Two halves form the tilting ball of a small UAV's camera turret, and this is the right one, which carries a bearing, an angle sensor and the thermal camera's window. Its datum is the ball's centre, in the plane where the halves meet: a 10 by 15 by 4 mm bearing lies on the tilt axis from 27 to 31 mm out; a sensor board round that axis is screwed down at 22 mm out, at 25 mm above and below; a 16 by 1 mm window lies 11.5 mm out, facing forward; and a camera plate, 62 by 26 by 1.5 mm, centred 18.25 mm ahead, spans both halves. The other half has screw posts at 41 mm radius, at 0, 115 and 245° from the rear, and a lap ring of 47 mm radius reaching 2.5 mm in, which is open at the front, from 40.5 mm ahead; the surroundings leave 49.3 mm of radius, 49.1 mm at two rivet heads, and 35 mm sideways. Landing puts 19 N on the bearing; 60 a year, in dust and light rain.

The ball's weight has to be turned and stopped by a small motor, so this is a thin shell: sintered PA12 with 1.2 mm walls and a 48.5 mm radius, which leaves 0.8 mm to the surroundings and 0.6 mm at the two rivet heads. Its side is cut flat at 34 mm, and its front at 43.5 mm, so the window has a plane seat. The front panel is 2 mm thick: 1 mm for the window's recess and 1 mm behind it.

A 19 mm boss holds the bearing. Its 15.04 mm seat is milled after sintering, and a 13 mm opening behind it leaves a shoulder for the outer ring. Two 5.5 mm posts carry the sensor board.

A groove 1.8 mm wide locates the camera plate as the halves close, so it needs no screws of its own. The shell's inner radius of 47.3 mm slips over the lap ring, which hinders dust round the curved part of the seam. Across the front the ring is missing and the halves only butt, for about 55 mm, so dust and rain would get in to the cameras there. I close that seam with a bead of silicone 60 mm long, laid on this half's edge as the halves close and wiped flush. It is a neutral-cure grade, because the acid from the common kind can corrode the electronics inside. Whoever opens the ball has to cut the bead, and lay a new one afterwards. The three joining screws sit in deep recesses with 1.6 mm under their heads.

The model, in CadQuery:

```python
"""Right ball half."""

import math
import cadquery as cq

WALL = 1.2
SLIP = 0.3  # on the width and height of the camera plate's groove
SHEET = 1.5
FAR = 200  # a cut that runs right through
CLEAR = {2: 2.4, 2.2: 2.5, 2.5: 2.9, 3: 3.4, 4: 4.5}  # clearance holes by screw size
PILOT = 1.7  # for 2.2 tapping screws
SIDES = (1, -1)  # above, below
BALL_R, BALL_HALF, WINDOW_PANEL, WINDOW_D, CAMERA_X = 48.5, 34, 43.5, 16, 11.5
CRADLE = (62, 26, SHEET)
CRADLE_Y = -17.5
BALL_SCREWS = [(41 * math.cos(a), 41 * math.sin(a)) for a in map(math.radians, (0, 115, 245))]
ENCODER_SCREW = 25
TILT_BEARING, TILT_SEAT_D = (15, 4), 15.04  # 6700, bonded in
TILT_BEARING_X = 27
TILT_ENCODER_X = -22


def across(x):
    """The workplane across the tilt axis at x."""
    return cq.Workplane("YZ", origin=(x, 0, 0))


def ball(r):
    """A sphere with its poles on the X axis."""
    return cq.Workplane("XY").sphere(r).rotate((0, 0, 0), (0, 1, 0), 90)


def ball_half():
    """The right half (-X) of the camera ball, which looks along -Y, with its bearing seat, window seat and groove."""
    wall = BALL_HALF - WALL
    groove_y = CRADLE_Y - CRADLE[2] / 2
    room = (
        ball(BALL_R - WALL)
        .intersect(
            cq.Workplane("XY", origin=(-wall, 2 - WINDOW_PANEL, 0))
            .box(wall + 1, FAR, 2 * FAR, centered=(False, False, True))
        )
        .cut(across(-wall).circle(19 / 2).extrude(wall - TILT_BEARING_X))
        .cut(
            cq.Workplane("XY", origin=(-wall, groove_y, 0))
            .box(wall - 26, 5, CRADLE[1] + 4, centered=(False, True, True))
        )
        .cut(across(1).pushPoints(BALL_SCREWS).circle(7 / 2).extrude(-FAR))
    )
    return (
        ball(BALL_R)
        .intersect(
            cq.Workplane("XY", origin=(-BALL_HALF, -WINDOW_PANEL, 0))
            .box(BALL_HALF, FAR, 2 * FAR, centered=(False, False, True))
        )
        .cut(room)
        .cut(across(0).circle(TILT_SEAT_D / 2).extrude(-(TILT_BEARING_X + TILT_BEARING[1])))
        .cut(across(0).circle(13 / 2).extrude(-FAR))
        .cut(
            cq.Workplane("XY", origin=(0, groove_y, 0))
            .box(CRADLE[0] + 0.4, CRADLE[2] + SLIP, CRADLE[1] + SLIP)
        )
        .cut(cq.Workplane("XZ", origin=(-CAMERA_X, -35, 0)).circle((WINDOW_D - 2) / 2).extrude(FAR))
        .cut(cq.Workplane("XZ", origin=(-CAMERA_X, 1 - WINDOW_PANEL, 0)).circle((WINDOW_D + 0.4) / 2).extrude(FAR))
    )


encoder_screws = [(0, s * ENCODER_SCREW) for s in SIDES]

half = (
    ball_half()  # its front edge gets a 60 mm bead of neutral-cure silicone at assembly, where the lap ring is missing
    .union(
        across(WALL - BALL_HALF)
        .pushPoints(encoder_screws)
        .circle(5.5 / 2)
        .extrude(TILT_ENCODER_X + BALL_HALF - WALL)
    )
    .cut(across(TILT_ENCODER_X).pushPoints(encoder_screws).circle(PILOT / 2).extrude(-6))
    .cut(across(0).pushPoints(BALL_SCREWS).circle(CLEAR[2.2] / 2).extrude(-2))
    .cut(across(-1.6).pushPoints(BALL_SCREWS).circle(4.8 / 2).extrude(-FAR))
)

result = half
```
